The top end of a rubber bellows on a robot arm has to be clamped from inside, against an aluminium mount above it, and 600 such clamps are needed a year. The rubber is 1.5 mm thick with a 49 mm hole and six holes on a 57 mm circle, and leaves 68 mm of room inside; the mount has a 44 mm bore, a 47.8 mm land that reaches 1.2 mm down through the rubber, and M3 screws from above whose tips end 3 mm below that land. A 37 mm nut reaches down into the middle, and about 3 litres of air a second must pass round it.

The screws come from above and nobody can hold nuts inside the bellows, so the clamp itself carries the threads. It is a flat ring laser-cut from 3 mm DC01, with six M3 threads drilled and tapped in a jig, then blackened. At 3 mm the threads use all of the screws' reach without letting the tips stand out toward the folds.

The 63 mm outside fits within the bellows and leaves 1.5 mm of metal beyond each thread. The 44 mm opening matches the mount's bore. It leaves a 3.5 mm gap round the nut, about 445 mm², so the air passes at roughly 7 m/s.

The ring's inner edge seats on the mount's land. That stop fixes the squeeze on the rubber at 0.3 mm.

CAD program (CadQuery, mm):

```python
"""Upper clamp ring."""

import cadquery as cq

BELLOWS_SCREWS = (57, 6)
CLAMP_RING = (63, 44)
UPPER_RING_T = 3


def flat_ring(outer, inner, t, holes=()):
    part = cq.Workplane("XY").circle(outer / 2).circle(inner / 2).extrude(t)
    for d, (diameter, count) in holes:
        cutters = (
            cq.Workplane("XY")
            .polarArray(diameter / 2, 0, 360, count)
            .circle(d / 2)
            .extrude(t)
        )
        part = part.cut(cutters)
    return part


result = flat_ring(*CLAMP_RING, UPPER_RING_T, [(3, BELLOWS_SCREWS)])
```
